A robot's hand bends between two cheeks. On one side a reducer carries it; on the other it needs this pivot, through which a drive shaft also passes into the hand. Distances are from the hand's centre, outward.

The hand has a 40 H7 bore with a flat face 40 mm out and four M4 threads 24.5 mm from the axis, at 35 and 136.5 degrees to either side of the direction in which the tool lies. The cheek holds a ball bearing, 60 x 78 x 10 mm, from 44 to 54 mm out; nothing may stand beyond 54.

The 10 mm shaft turns in two ball bearings, 10 x 22 x 6 mm. A gear in the hand bears on the first at 27 mm, a pulley on the second at 48.5 mm. The pulley's nose is 13.4 mm across and 2 mm long; its hub behind that is 20 mm across.

The pivot takes 330 N across its axis at rest; allow 1 kN for hard stops. The shaft runs at up to 3,750 rpm. Grease in the hand must not get out. 400 pieces a year.

One turned piece can be spigot, journal and bearing housing at once, which keeps the shaft on the bend axis whatever the hand does.

The spigot is 40 mm across and 13 mm long. Outside the hand follows the 60 mm journal, 14 mm long, which ends level with the cheek. Four M4 screws sit in it, in counterbores 5 mm deep. These leave only 1.5 mm of metal under the big bearing's ring, so I use C45 and not aluminium.

The shaft's bearings enter from both ends against a land, their outer faces 21.5 mm apart as gear and pulley require. The outer mouth opens to 30 mm, which gives the pulley's hub room. A lip seal in the land and an O-ring groove in the spigot keep the grease in.

The journal is js6 and lies within 0.04 mm of the spigot's axis, since an error there would strain the reducer opposite.

The part in build123d (millimetres):

```python
"""Trunnion. z runs outward along the bend axis from the first bearing's inner face, 27 mm from the hand's centre; x points toward the tool."""

import math
from functools import cache
from typing import NamedTuple
from build123d import *

X = Vector(1, 0, 0)
Y = Vector(0, 1, 0)
LEAD = 0.5  # lead-in chamfer
PRESS, FIT = 0.02, 0.04  # half of PRESS comes off the bearings' seats; FIT comes off the spigot
PITCH = {3: 0.5, 4: 0.7, 5: 0.8, 6: 1, 8: 1.25, 10: 1.5, 12: 1.75, 16: 2}
TAP_DRILL = {3: 2.5, 4: 3.3, 5: 4.2, 6: 5, 8: 6.8, 10: 8.5, 12: 10.2, 16: 14}
CLEARANCE = {3: 3.4, 4: 4.5, 5: 5.5, 6: 6.6, 8: 9, 10: 11, 16: 18}
COUNTERBORE = {3: 6.5, 4: 8, 5: 9.5, 6: 11, 8: 14, 10: 17.5, 16: 26}
POINT = math.tan(math.radians(20)) / 2  # length of a 140 degree drill point for each mm of diameter


def seat(origin, way, across=None):
    """A place whose z points along way."""
    return Plane(origin, across or (Y if abs(way.X) > 0.9 else X), way).location


def moved(place, point):
    return (place * Pos(point)).position


def polar(radius, angle):
    return radius * math.cos(math.radians(angle)), radius * math.sin(math.radians(angle))


class Holes(NamedTuple):
    """Like holes in one face, whose z points out of the metal."""
    face: Location
    points: list
    d: float
    depth: float
    kind: str = "drill"  # "tap", "ream" or "flat" (a flat bottom)
    through: bool = True
    sink: tuple = None  # diameter and depth of a counterbore
    fine: float = None  # the pitch of a fine or pipe thread
    spare: float = 1  # how much deeper the drill goes than the reamer

    def seen_from(self, place):
        return self._replace(face=place.inverse() * self.face)

    @property
    def pitch(self):
        return self.fine or PITCH.get(self.d, 1)

    @property
    def drilled(self):
        """How deep the drill's full diameter goes."""
        return self.depth + (0 if self.through else {"tap": 2 * self.pitch, "ream": self.spare}.get(self.kind, 0))

    @property
    def core(self):
        return round(self.d - self.fine, 1) if self.fine else TAP_DRILL[self.d] if self.kind == "tap" else round(self.d - 0.2, 1) if self.kind == "ream" else self.d

    def threads(self):
        return [{"male": False, "d": self.d, "pitch": self.pitch, "from": list(moved(self.face, (x, y, 0))), "to": list(moved(self.face, (x, y, -self.depth)))} for x, y in self.points]


class Bolts(NamedTuple):
    """A screwed joint: face is where the two pieces meet, with z toward the heads, which stand grip above it."""
    face: Location
    points: list
    size: int
    length: float
    grip: float

    def seen_from(self, place):
        return self._replace(face=place.inverse() * self.face)

    def clear(self, sunk=0):
        return Holes(self.face * Pos(0, 0, self.grip + sunk), self.points, CLEARANCE[self.size], self.grip + sunk, sink=(COUNTERBORE[self.size], sunk) if sunk else None)

    def tapped(self, through=0):
        return Holes(self.face, self.points, self.size, through or self.length - self.grip + math.ceil(1.5 * PITCH[self.size] + 0.5), "tap", bool(through))

    def heads(self, link):
        return [link * self.face * Pos(x, y, self.grip) for x, y in self.points]


def chamfered(points):
    """A turned outline of (diameter, z) or (diameter, z, chamfer), with its chamfers written out."""
    out = []
    for before, p, after in zip([points[-1], *points], points, [*points[1:], points[0]]):
        for other in (before, after) if len(p) > 2 else (None,):
            share = p[2] / math.hypot((other[0] - p[0]) / 2, other[1] - p[1]) if other else 0
            out.append((p[0] + (other[0] - p[0]) * share, p[1] + (other[1] - p[1]) * share) if other else p)
    return out


def turned(points):
    """The solid of a turned outline, about z."""
    with BuildPart(mode=Mode.PRIVATE) as part:
        with BuildSketch(Plane.XZ):
            Polygon(*[(d / 2, z) for d, z in chamfered(points)], align=None)
        revolve(axis=Axis.Z)
    return part.part


def drill(*groups):
    """Cuts these holes into the part that is being built."""
    for h in groups:
        shape = [(0, 0), (h.sink[0], 0), (h.sink[0], -h.sink[1]), (h.d, -h.sink[1])] if h.sink else [(0, 0), (h.d + 0.6, 0), (h.d, -0.3)] if h.kind == "ream" else [(0, 0), (h.d, 0)]
        shape += [(h.d, -h.depth)]
        if h.through or h.kind == "flat":
            shape += [(0, -h.depth)]
        else:
            shape += [(h.core, -h.depth), (h.core, -h.drilled)] * (h.core < h.d) + [(0, -h.drilled - POINT * h.core)]
        cutter = turned(shape)
        with Locations(*[h.face * Pos(x, y) for x, y in h.points]):
            add(cutter, mode=Mode.SUBTRACT)


@cache
def make_ring(inside, outside, wide, edge=0):
    """A washer, bush or spacer on z = 0."""
    return turned([(inside, 0), (outside, 0, edge), (outside, wide, edge), (inside, wide)] if edge else [(inside, 0), (outside, 0), (outside, wide), (inside, wide)])


BEARINGS = {"6900": (10, 22, 6), "6001": (12, 28, 8), "6803": (17, 26, 5), "6005": (25, 47, 12), "6812": (60, 78, 10)}
GROOVE_DEEP, GROOVE_WIDE = 1.5, 2.8  # for O-rings of 2 mm cord


def radial_groove(d, z):
    add(make_ring(d - 2 * GROOVE_DEEP, d + 2, GROOVE_WIDE).moved(Pos(0, 0, z - GROOVE_WIDE / 2)), mode=Mode.SUBTRACT)


MITRE_HUB_END = 26.5
SHIM = 0.5
MITRE_BACK = MITRE_HUB_END + SHIM  # where the bearing begins
CHEEK_OUT = 54
CARTRIDGE_D, CARTRIDGE_SPIGOT, CARTRIDGE_LONG, CARTRIDGE_FLANGE = 40, 19, 23, 58
CARTRIDGE_SPAN, CARTRIDGE_RING = 21.5, 10  # over both bearings; where the O-ring lies on the spigot
HOUSING_R = 40
BEND_CROSS = seat((0, 0, 0), Y, X)
BACK = Pos(0, 0, MITRE_BACK)
TRUNNION_BOLTS = Bolts(BEND_CROSS * Pos(0, 0, HOUSING_R), [polar(24.5, a) for a in (35, -35, 136.5, -136.5)], 4, 16, 9)
CARTRIDGE_SEALS = {"6900": (10, 19, 7), "6803": (17, 23, 3)}


def cartridge_profile(number, flange=CARTRIDGE_FLANGE, spigot=CARTRIDGE_SPIGOT, long=CARTRIDGE_LONG):
    seat_d, wide, land = BEARINGS[number][1] - PRESS / 2, BEARINGS[number][2], CARTRIDGE_SEALS[number][1]
    mouth = [(30, long), (30, CARTRIDGE_LONG)] if long > CARTRIDGE_LONG else []
    return [(seat_d, 0, LEAD), (CARTRIDGE_D - FIT, 0, LEAD), (CARTRIDGE_D - FIT, spigot), (flange, spigot, 0.3), (flange, long, LEAD), *mouth,
            (seat_d, CARTRIDGE_LONG, LEAD), (seat_d, CARTRIDGE_SPAN - wide), (land, CARTRIDGE_SPAN - wide), (land, wide, 0.3), (seat_d, wide)]


TRUNNION_PROFILE = cartridge_profile("6900", BEARINGS["6812"][0], HOUSING_R - MITRE_BACK, CHEEK_OUT - MITRE_BACK)
TRUNNION_HOLES = [TRUNNION_BOLTS.seen_from(BEND_CROSS * BACK).clear(CHEEK_OUT - HOUSING_R - TRUNNION_BOLTS.grip)]
profile = TRUNNION_PROFILE
holes = TRUNNION_HOLES

with BuildPart() as cartridge:
    add(turned(profile))
    radial_groove(CARTRIDGE_D, CARTRIDGE_RING)
    drill(*holes)

result = cartridge.part
```
